Background: a router's vertical ram is a welded steel box with a swing motor in its foot. A bracket on its rear takes the lift of two air cylinders and the blow of an end stop. Design the rear wall.

All sizes are from the ram's centre at its foot.
- The side plates' inner faces are 200 mm apart. The wall's inner face lies 70 mm behind the centre, and the box is 1400 mm high.
- The bracket's foot is 30 mm high with its top at 330.5 mm. It seats 80 mm behind the centre, square to the slide rails, with four M10 screws at 42 and 74 mm either side, 315.5 mm up. It is slid up 34 mm into place.
- Bracket load: 2 kN up or 5 kN down, acting 40 mm behind the seat.
- A hand must reach the motor's plugs, about 166 mm up. The opening must close against dust.
- The motor's round end, 63 mm across and centred 100 mm up, reaches 70.5 mm behind the centre. The wall must be open there.

Quantity: 30 a year.

Most of this wall is plain plate. Two places decide it: an accurate seat for the bracket, and a way in for a hand.

It is laser-cut from 12 mm S235, 200 x 1400 mm, and welded between the sides. Its outer face then stands 82 mm from the centre. After stress relief a seat is milled 2 mm deep, down to 80 mm. The seat runs from 264.5 to 330.5 mm, so the bracket can start 36 mm low and slide up.

10 mm is left for the M10 threads. Friction against 5 kN needs 8.3 kN a screw, and the tipping adds 5 x 40 / 15 / 4 = 3.3 kN.

The hand hole is 110 x 170 mm with 25 mm corners, centred 135 mm up. It leaves 45 mm of plate on each side and ends 44 mm below the seat. It also clears the motor's end by 18 mm. Six M5 threads take a cover, 66 mm either side and 45, 135 and 225 mm up. Without the top pair nothing would press the cover's edge above the opening, 85 mm over the middle pair, and dust could get in there. The cover's designer is asked for two more 5.5 mm holes to match the top pair. A driver reaches all six from behind once the ram is run down.

CAD program (CadQuery, mm):

```python
"""Ram back. x and z count from the ram's centre at its foot; y = 0 is the milled seat, 80 behind that centre, and +y points to the rear."""

import cadquery as cq


def pair(half, mid=0):
    return [mid - half, mid + half]


GRIND = 0.5  # stock on the ground faces of loose plates
SEAT, SHORT_SEAT = 3, 2
RAM_RISE = 210
WALL_TOP = 1430
BLOCK_H = 45
OVERRUN = 7
Z_BUFFER_H = 26
Z_POST_L = 30
RAIL_BED_T = 15 - SEAT
SEAT_Z = WALL_TOP + RAIL_BED_T
CARRIAGE_T = 25 - GRIND
DRIVE_RISE = BLOCK_H + CARRIAGE_T
CARRIAGE_TOP = SEAT_Z + DRIVE_RISE
BEAM_H = 300
PAD_T = 25 - SEAT
BEAM_Z = CARRIAGE_TOP + PAD_T + BEAM_H / 2
RAM_FOOT = 1350
RAM_W = 224
RAM_L = 1400
RAM_SIDE_T = 15
RAM_WEB_T = 12
RAM_FLANK = RAM_W / 2 + SEAT
RAM_IN_W = 2 * (RAM_FLANK - RAM_SIDE_T)
HATCH_W, HATCH_H, HATCH_Z, HATCH_LAP = 110, 170, 135, 22
CHEEK_TOP = 270
YOKE_Z = BEAM_Z + CHEEK_TOP
ROD_THREAD = 32
LIFT_T = 30
LIFT_BOLTS = pair(42) + pair(74)
Z_END_ROOM = Z_POST_L + Z_BUFFER_H + OVERRUN  # the end stop's post, its damper and the overrun before they touch
LIFT_Z = YOKE_Z - Z_END_ROOM - RAM_RISE
LIFT_DROP = ROD_THREAD + 4

HATCH_SCREWS = (pair((HATCH_W + HATCH_LAP) / 2), [45, HATCH_Z, 225])  # low on the wall, where a driver reaches them; the top pair presses the cover above the opening

# hand hole for the swing motor's plugs
hatch = (
    cq.Workplane("XZ", origin=(0, SHORT_SEAT, 0))
    .moveTo(0, HATCH_Z)
    .rect(HATCH_W, HATCH_H)
    .extrude(RAM_WEB_T)
    .edges("|Y")
    .fillet(25)
)

# what is milled away over the lift's seat
ram_back_seat = cq.Workplane(
    "XY", origin=(0, 0, LIFT_Z - RAM_FOOT - LIFT_T - LIFT_DROP)
).box(RAM_IN_W, SHORT_SEAT, LIFT_T + LIFT_DROP, centered=(True, False, False))

plate = (
    cq.Workplane("XZ", origin=(0, SHORT_SEAT, 0))
    .moveTo(0, RAM_L / 2)
    .rect(RAM_IN_W, RAM_L)
    .extrude(RAM_WEB_T)
    .cut(hatch)
    .cut(ram_back_seat)
    # M10 for the lift
    .pushPoints([(x, LIFT_Z - LIFT_T / 2 - RAM_FOOT) for x in LIFT_BOLTS])
    .circle(10 / 2)
    .cutBlind(RAM_WEB_T)
    # M5 for the hatch cover
    .pushPoints([(x, z) for x in HATCH_SCREWS[0] for z in HATCH_SCREWS[1]])
    .circle(5 / 2)
    .cutBlind(RAM_WEB_T)
)

result = plate
```
